A printed plastic tail box is screwed to the rear wall of a crawler's hull, and cables pass between the two. The joint has to keep out hose water to IP66. Please design the seal.

Datum is the middle of the tail's lower edge, y sideways, z up. The tail's face is 79 mm wide, and the hull's flat wall behind it ends at z = 46. The tail's opening is 60 mm wide, from z = 4 to 39, with 5 mm corners.

Four round stops on the tail, 6.5 mm across, at y ±35 and z = 5 and 39, hold the faces 0.8 mm apart. An M3 screw passes through each. The printed face is flat to a few tenths of a millimetre, and the box must not be bent by the seal's pressure. Number needed: 50 a year.

A printed face is not quite flat and the box is soft, so the seal must fill unevenness at low pressure. Solid rubber would press too hard for that. Closed-cell EPDM foam takes up no water and yields easily.

The stops leave 0.8 mm. Foam 1.5 mm thick is squeezed there by 47%, and the screws clamp on the stops and not on the foam.

The printed face sets that thickness. Over a hollow of 0.3 mm the gap is 1.1 mm, and foam of 1.2 mm would be squeezed there by only 8%, too little to keep out a hose jet. Foam of 1.5 mm is still squeezed by 27%. In a soft grade the 47% elsewhere takes about 0.1 N/mm², or some 130 N in all, which neither strains the four screws nor bends the box's 34 mm deep walls.

The sheet is 79 x 45 mm. It follows the tail's face, but ends 1 mm below the hull's top edge, so it does not squeeze out there. Its window matches the tail's opening. The holes are 6.7 mm, which lets the sheet drop over the stops without stretching.

Water can follow a screw as far as its stop. The foam between each hole and the opening is therefore what seals, and at the narrowest place it is 2.4 mm wide. Fifty a year are laser-cut, with no die to pay for.

CAD program (build123d, mm):

```python
"""Tail gasket, drawn flat: x here is the brief's y, and y here is the brief's z plus 101."""

from build123d import *

SIDES = (-1, 1)  # right, left


def facing(point, normal, x_dir=None):
    """A place at a point, looking along a normal."""
    return Location(Plane(point, x_dir or ((0, 1, 0) if abs(normal[0]) > 0.9 else (1, 0, 0)), normal))


GASKET_GAP, FOAM_T = 0.8, 1.5  # a flat gasket's room, and its free thickness in closed-cell EPDM foam: enough to fill a 0.3 hollow in the printed face
RECESS_PLAY, LAND_D = 0.2, 6.5  # a hole's play round its stop, and the stop's diameter
HULL_TOP = 147
HULL_REAR = -171
TAIL_FRONT = HULL_REAR - GASKET_GAP
TAIL_L = 34
TAIL_HALF = 39.5
TAIL_BOTTOM = 101
TAIL_REAR = TAIL_FRONT - TAIL_L
TAIL_ROOM = (105, 140)
TAIL_ROOM_HALF = 30
TAIL_SCREWS = [facing((TAIL_REAR + 5, s * 35, z), (-1, 0, 0)) for z in (106, 140) for s in SIDES]


def outline(corners, radius=0):
    """A closed polygon as a sketch, with rounded corners."""
    with BuildSketch(mode=Mode.PRIVATE) as sketch:
        with BuildLine():
            Polyline(*corners, close=True)
        make_face()
        if radius:
            fillet(sketch.vertices(), radius)
    return Sketch([face if face.normal_at().Z > 0 else -face for face in sketch.faces()])


def rounded(length, width, radius):
    """A rounded rectangle as a sketch."""
    with BuildSketch(mode=Mode.PRIVATE) as sketch:
        RectangleRounded(length, width, radius)
    return sketch.sketch


def tail_room():
    return Pos(0, sum(TAIL_ROOM) / 2) * rounded(2 * TAIL_ROOM_HALF, TAIL_ROOM[1] - TAIL_ROOM[0], 5)


def gasket(shape, holes=(), diameter=0, thickness=FOAM_T):
    """A flat piece from sheet, lying on z = 0."""
    with BuildPart() as flat:
        with BuildSketch():
            add(shape)
            if holes:
                with Locations(*holes):
                    Circle(diameter / 2, mode=Mode.SUBTRACT)
        extrude(amount=thickness)
    return flat.part


def across(places):
    """(y, z) of places on a cross wall."""
    return [(place.position.Y, place.position.Z) for place in places]


sheet = outline([(-TAIL_HALF, TAIL_BOTTOM), (TAIL_HALF, TAIL_BOTTOM), (TAIL_HALF, HULL_TOP - 1), (-TAIL_HALF, HULL_TOP - 1)], 2)

result = gasket(sheet - tail_room(), across(TAIL_SCREWS), LAND_D + RECESS_PLAY)
```
